Please design the gear on a finger motor's output shaft. It passes the turn sideways to a steel gear of 17 teeth, module 0.3, pressure angle 20° and 1.58 mm face, whose axis lies 6.65 mm away. The worm behind that gear should turn about 1.6 times as fast as the motor's shaft. The shaft ends in a hexagon, 4 mm across flats. Along it there are 2.1 mm between the housing's floor and the motor's nose. On the steel gear's end toward the motor lies a thrust bearing's washer, 4.8 mm across, which turns with that gear; it begins 1.68 mm above the floor. Peak torque is 0.22 N m for a third of a second, in both directions; idle speed is about 940 rpm. The pair is greased once, at assembly. One goes in each of the four fingers, so 1,200 a year.

A ratio of 1.6 to the 17-tooth gear gives 27 teeth. The nominal distance is then 0.3 x 44 / 2 = 6.60 mm; the extra 0.05 mm gives 2 x 0.05 x tan 20° = 0.036 mm of backlash, and the pinion's teeth are cut 0.03 mm thinner besides, which keeps so fine a pair from binding.

The tooth force at peak is 0.22 / 0.00405 = 54 N. On a face of 1.5 mm that makes 54 / (1.5 x 0.3 x 0.35) = 343 MPa at the root of a single tooth. With every start reversed, this calls for case-hardened steel, so the teeth are hobbed in 16MnCr5 and then hardened. The 1.5 mm face leaves room at both ends: 0.1 mm over the floor, and 0.08 mm under the bearing's washer, which the pinion's tips overlap by 4.35 + 2.4 - 6.65 = 0.1 mm. So the face can't grow toward the motor's nose.

The hole is a hexagon of 4.03 mm, for retaining compound on the shaft. The flats carry the torque, and the compound takes out the play. From the hole's corners to the tooth roots there remain 1.3 mm. Both ends of the hole have a lead-in, so the pinion fits either way round.

The part in build123d (millimetres):

```python
"""Swing pinion."""

import math
from build123d import *

PRESSURE = 20
BACKLASH = 0.03
GLUE_GAP = 0.03
EDGE = 0.1
SPUR_MODULE = 0.3
PINION_TEETH = 27
PINION_FLATS = 4
PINION_T = 1.5


def cosd(angle):
    return math.cos(math.radians(angle))


def level(z):
    return Plane.XY.offset(z)


def hexagon(flats):
    """One flat faces +x."""
    with BuildSketch() as sketch:
        RegularPolygon(flats / 2, 6, major_radius=False, rotation=30)
    return sketch.sketch


def prism(sketch, plane, height):
    with BuildPart() as part:
        extrude(plane * sketch, height, dir=plane.z_dir)
    return part.part


def turned(*outline):
    """A body of revolution about z, from its (radius, z) corners."""
    with BuildPart() as part:
        with BuildSketch(Plane.XZ):
            with BuildLine():
                Polyline(*outline, close=True)
            make_face()
        revolve(axis=Axis.Z)
    return part.part


def mouth(d, at, into):
    """A 90 degree countersink, that wide at `at`."""
    return Plane(at, z_dir=into).location * turned((0, 0), (d / 2, 0), (0, d / 2))


def hex_mouth(flats):
    """Width of the lead-in of a hexagon hole: just over its corners."""
    return round(flats / cosd(30) + 2 * EDGE, 1)


def hex_hole(flats, z0, z1):
    """Takes a hexagon of that size, with a lead-in at both ends."""
    with BuildPart() as part:
        extrude(level(z0) * hexagon(flats + GLUE_GAP), z1 - z0)
        add([mouth(hex_mouth(flats), (0, 0, z), (0, 0, way)) for z, way in ((z0, 1), (z1, -1))])
    return part.part


def teeth_outline(module, teeth, fuller=0):
    """Involute teeth, the first on +x; each flank stands out by `fuller`."""
    pitch = module * teeth / 2
    base, tip, root = pitch * cosd(PRESSURE), pitch + module, pitch - 1.25 * module
    involute = lambda r: math.tan(a := math.acos(min(base / r, 1))) - a
    half = lambda r: (math.pi * module / 2 - BACKLASH + 2 * fuller) / (2 * pitch) + involute(pitch) - involute(r)
    start, edges = max(base, root), []
    for k in range(teeth):
        at = lambda r, hand, step=0: (r * math.cos(a := 2 * math.pi * (k + step) / teeth + hand * half(r)), r * math.sin(a))
        for hand in (-1, 1):
            edges.append(Edge.make_three_point_arc(at(start, hand), at((start + tip) / 2, hand), at(tip, hand)))
            if start > root:
                edges.append(Edge.make_line(at(root, hand), at(start, hand)))
        edges += [Edge.make_line(at(tip, -1), at(tip, 1)), Edge.make_line(at(root, 1), at(root, -1, 1))]
    return Wire(edges)


def toothed(module, teeth, height):
    """A spur gear on z = 0, with a tooth on +x."""
    return prism(Face(teeth_outline(module, teeth)), Plane.XY, height)


with BuildPart() as part:
    add(toothed(SPUR_MODULE, PINION_TEETH, PINION_T))
    add(hex_hole(PINION_FLATS, 0, PINION_T), mode=Mode.SUBTRACT)

result = part.part
```
